- Back plate of a dispensing head's upright axis. It ties the moving carriage behind it to rails, screw and motor. 200 a year.
- Datum: the middle of its lower rear edge; x across, y to the front, z up.
- Carriage: two ribs, 97 wide and 10 high, at z 38 and 126, with M5 threads at x ±42 and a 5 mm dowel at x 0.
- Rails: two, 12 wide and 200 long, at x ±30, middle at z 121, seat at y 9, M3 every 25. Their blocks sweep out to x ±43.5, 3 above the seat.
- Screw bearings: blocks seated at y 10, from z 0 to 12 and from z 230 to 249. M5 at x ±40 and 5 mm dowels at x ±22, at z 6 and 239.5.
- Motor plate on top at z 258: M4 at x ±24 and ±38.
- A cover 97 wide inside is screwed to both edges with M3 at z 60, 200 and 218.
- Sensor leads pass through near x 41, z 225.
- The screw pushes with up to 1,020 N at y 31. The nozzle, which can meet the work with this force, is at y 120.

Everything on this axis is aligned to one plate, so I mill it from 6061 with all front seats cut in one holding, and anodise it. Only the edge holes need a jig.

The plate is 97 x 258 x 10 mm. Each rail seat is cut 1 mm deep, and the step at x ±24 mm is the shoulder that the rail is pushed against. Both rails are then parallel without a gauge.

The carriage screws lie beside the rails, where the blocks sweep over them. Their heads therefore sink 5.5 mm into the 9 mm that is left there.

If the nozzle runs into something at peak thrust, screw and rails together tip the plate with 1,020 N x 120 mm = 122 N m. The ribs are 88 mm apart, so each takes about 1,390 N on two M5 screws. That is 700 N a screw, which is still light work for them.

Dowel holes go right through, so pins can be driven out. The rail and bearing threads are through holes too. A 7 mm hole lets the sensor leads pass.

CAD program (FreeCAD, mm):

```python
"""Z base. Its front looks toward -y, so the brief's y 9 is y = -9 here; x and z are the same."""

import FreeCAD as App
import Part
from FreeCAD import Vector

UP = Vector(0, 0, 1)
FRONT = Vector(0, -1, 0)
BACK = Vector(0, 1, 0)


def pm(half, middle=0):
    """Two places, half to each side of a middle."""
    return (middle - half, middle + half)


def grid(*axes):
    """All points that the given x, y and z values make."""
    points = [()]
    for a in axes:
        values = a if isinstance(a, (tuple, list)) else (a,)
        points = [p + (v,) for p in points for v in values]
    return points


def row(pitch, count, middle=0):
    """Evenly spaced places about a middle."""
    return [middle + pitch * (k - (count - 1) / 2) for k in range(count)]


PITCH = {3: 0.5, 4: 0.7, 5: 0.8, 6: 1, 8: 1.25, 10: 1.5, 16: 2}
TAP_DRILL = {3: 2.5, 4: 3.3, 5: 4.2, 6: 5, 8: 6.8, 10: 8.5}
CLEAR = {3: 3.4, 4: 4.5, 5: 5.5, 6: 6.6, 8: 9, 10: 11, 16: 18}
COUNTERBORE = {3: 6.5, 4: 8, 5: 10, 6: 11, 8: 15, 10: 18}
DOWEL_D = 5
SKIN = 1.5
RAIL_PITCH = 60
BEARING_BLOCK_T = 19
X_AXIS_Z = 1122
X_RIB_Y = 44
X_RIB_SCREW_X = 42
HEAD_Z = 1040
HEAD_HALF = 50
Z_BASE_HALF, Z_BASE_T, Z_BASE_H, Z_SEAT_Y = HEAD_HALF - SKIN, 10, 258, -9
Z_FOOT_T = 12
Z_TOP_BLOCK = 230
Z_BLOCK_SCREW_X, Z_BLOCK_DOWEL_X = 40, 22
Z_RAIL_X, Z_RAIL_W, Z_RAIL_L, Z_RAIL_PITCH = 30, 12, 200, 25
Z_RAIL_Z = (Z_FOOT_T + Z_TOP_BLOCK) / 2
Z_LEAD_HOLE = (41, 225)
MOTOR_PLATE_SCREWS = grid((-38, -24, 24, 38), -Z_BASE_T / 2)
COVER_SCREW_Y, COVER_SCREW_Z = -4.5, (60, 200, 218)


def block(x, y, z, r=0):
    """A block between pairs of limits, its edges along y rounded by r."""
    size = [abs(b - a) for a, b in (x, y, z)]
    box = Part.makeBox(*size, Vector(min(x), min(y), min(z)))
    if r:
        box = box.makeFillet(r, [e for e in box.Edges if abs(e.Curve.Direction.y) > 0.9])
    return box


def drilled(shape, points, way, d, depth):
    """Holes from the points, in a face that looks along way."""
    return shape.cut([Part.makeCylinder(d / 2, depth, Vector(*p), way * -1) for p in points])


def tapped(shape, points, way, m, depth):
    """Blind threads, drilled three pitches deeper."""
    shape = drilled(shape, points, way, m, depth)
    return drilled(shape, points, way, TAP_DRILL[m], depth + 3 * PITCH[m])


def counterbored(shape, points, way, m, sink, depth):
    shape = drilled(shape, points, way, CLEAR[m], depth)
    return drilled(shape, points, way, COUNTERBORE[m], sink)


def rail_holes(length, pitch=RAIL_PITCH):
    return row(pitch, int((length - 12) // pitch) + 1)


Z_BLOCK_LEVELS = (Z_FOOT_T / 2, Z_TOP_BLOCK + BEARING_BLOCK_T / 2)
Z_BASE_DOWELS = [(x, -Z_BASE_T, z) for z in Z_BLOCK_LEVELS for x in pm(Z_BLOCK_DOWEL_X)]
Z_BASE_SCREWS = grid(pm(X_RIB_SCREW_X), Z_SEAT_Y, pm(X_RIB_Y, X_AXIS_Z - HEAD_Z))
Z_SADDLE_DOWELS = grid(0, -Z_BASE_T, pm(X_RIB_Y, X_AXIS_Z - HEAD_Z))

base = block(pm(Z_BASE_HALF), (-Z_BASE_T, 0), (0, Z_BASE_H))
for side in (-1, 1):
    base = base.cut(block((side * (Z_RAIL_X - Z_RAIL_W / 2), side * (Z_BASE_HALF + 10)), (-Z_BASE_T, Z_SEAT_Y), (Z_FOOT_T, Z_TOP_BLOCK), 6))  # rail seat
    base = tapped(base, grid(side * Z_BASE_HALF, COVER_SCREW_Y, COVER_SCREW_Z), Vector(side, 0, 0), 3, 8)
base = drilled(base, grid(pm(Z_RAIL_X), Z_SEAT_Y, [Z_RAIL_Z + z for z in rail_holes(Z_RAIL_L, Z_RAIL_PITCH)]), FRONT, 3, Z_BASE_T)  # M3
base = counterbored(base, Z_BASE_SCREWS, FRONT, 5, 5.5, Z_BASE_T)
base = drilled(base, grid(pm(Z_BLOCK_SCREW_X), -Z_BASE_T, Z_BLOCK_LEVELS), FRONT, 5, Z_BASE_T)  # M5
base = drilled(base, Z_BASE_DOWELS + Z_SADDLE_DOWELS, FRONT, DOWEL_D, Z_BASE_T)
base = drilled(base, [(Z_LEAD_HOLE[0], 0, Z_LEAD_HOLE[1])], BACK, 7, Z_BASE_T)  # sensor leads
base = tapped(base, [(x, y, Z_BASE_H) for x, y in MOTOR_PLATE_SCREWS], UP, 4, 10)

result = base
Part.show(result)
```
